Between a prosthetic leg's lower alignment pyramid and its carbon spring foot sits one solid piece. Datum: its top face, on the leg's axis.
- Pyramid above: a flat base 46 mm across, with a spigot 15.85 mm in diameter and 10 long, threaded M10 from below for a standard M10 × 20 cap screw. A 4 mm dowel 14 mm ahead of the axis, standing up 4 mm, stops it turning.
- Foot behind: an upright carbon leaf, 40 mm wide and 9 thick, its front face 15 mm behind the axis. M6 × 25 screws come through it and a 4 mm plate, 13 mm to each side, at 7.5 and 38.5 mm below the datum.
- Loads: 1,200 N up at the ball of the foot, 128 mm ahead of the axis, each step; 6,250 N once, straight up the leg's axis.
- Wet shoes. 400 a year.

The toe load tries to peel the leaf off at the top. About the block's lower rear edge it is 1,200 N × 143 mm = 172 N m. I make the block 46 mm tall, so the upper screws lie 38.5 mm from that edge and share 4.5 kN, or 2.2 kN each. Their M6 threads are 13.5 mm deep, since they are cut in aluminium.

The block is milled from 7075 and anodised against wet shoes. It is 40 mm wide like the leaf, flat behind and round in front. A 16 mm bore, 10.5 deep, takes the spigot. The M10 screw comes from below through a 17 mm counterbore and bears 20 mm under the top, which leaves 9.5 mm of metal under its head and about 10 mm of screw in the spigot. The dowel's hole is reamed for a press fit.

The model, in OpenSCAD:

```openscad
// Ankle block.

$fn = 96;

LEAD = 0.4;  // lead-in chamfer of bores and shaft ends
GRIP = 0.02;  // press fits in aluminium, taken off the hole
DOWEL_D = 4;
FOOT_DOME_H = 11;
SPIGOT_D = 16;
SPIGOT_L = 10;
FOOT_DOWEL_X = 14;
FOOT_NECK = 177.5;  // above the floor
ANKLE_TOP = FOOT_NECK - FOOT_DOME_H;
ANKLE_H = 46;
ANKLE_REAR = -15;
ANKLE_R = 21;
FOOT_W = 40;
ANKLE_BOLT_SEAT = 20;  // the bolt's seat lies so far under the top,
ANKLE_BOLT_ROOM = 17;  // in a bore so wide
KEEL_SCREW_Z = [128, 159];  // the upper pair takes toe loads, the lower heel loads
KEEL_SCREW_Y = 13;
UP = [0, 0, 0];
DOWN = [180, 0, 0];
FORWARD = [0, 90, 0];
POINT = 0.3;  // a drill's point, in diameters
DOWEL_L = 12;
DOWEL_OUT = 4;
eps = 2;  // bores start so far outside their mouth

// A bore from the origin up along z, with a lead-in chamfer and a drill's point.
module bore(d, depth, lead = 0, point = POINT) {
    rotate_extrude()
        polygon(concat(
            [[0, -eps], [d / 2 + lead, -eps]],
            lead > 0 ? [[d / 2 + lead, 0], [d / 2, lead]] : [],
            [[d / 2, depth], [0, depth + point * d]]
        ));
}

// A tapped hole: the thread at its full diameter, then the core drill's end.
module tapped(d, thread, pitch) {
    core = d - pitch;
    depth = thread + 3 * pitch;
    bore(d, thread, point = 0);
    bore(core, depth);
}

module outline() {
    intersection() {
        union() {
            circle(ANKLE_R);
            translate([-ANKLE_R, -ANKLE_R]) square([ANKLE_R, 2 * ANKLE_R]);
        }
        translate([ANKLE_REAR, -FOOT_W / 2])
            offset(r = 2) offset(delta = -2)
                square([2 * ANKLE_R, FOOT_W]);
    }
}

difference() {
    translate([0, 0, -ANKLE_H]) linear_extrude(ANKLE_H) outline();

    // spigot, bolt and the room for its head
    rotate(DOWN) bore(SPIGOT_D, SPIGOT_L + 0.5, lead = LEAD, point = 0);
    translate([0, 0, -SPIGOT_L - 0.5]) rotate(DOWN)
        bore(10.5, ANKLE_BOLT_SEAT - SPIGOT_L);
    translate([0, 0, -ANKLE_H]) rotate(UP)
        bore(ANKLE_BOLT_ROOM, ANKLE_H - ANKLE_BOLT_SEAT, point = 0);

    // dowel
    translate([FOOT_DOWEL_X, 0, 0]) rotate(DOWN)
        bore(DOWEL_D - GRIP, DOWEL_L - DOWEL_OUT + 1, lead = LEAD);

    // keel screws
    for (z = KEEL_SCREW_Z, y = [-KEEL_SCREW_Y, KEEL_SCREW_Y])
        translate([ANKLE_REAR, y, z - ANKLE_TOP]) rotate(FORWARD)
            tapped(6, 13.5, 1);
}
```
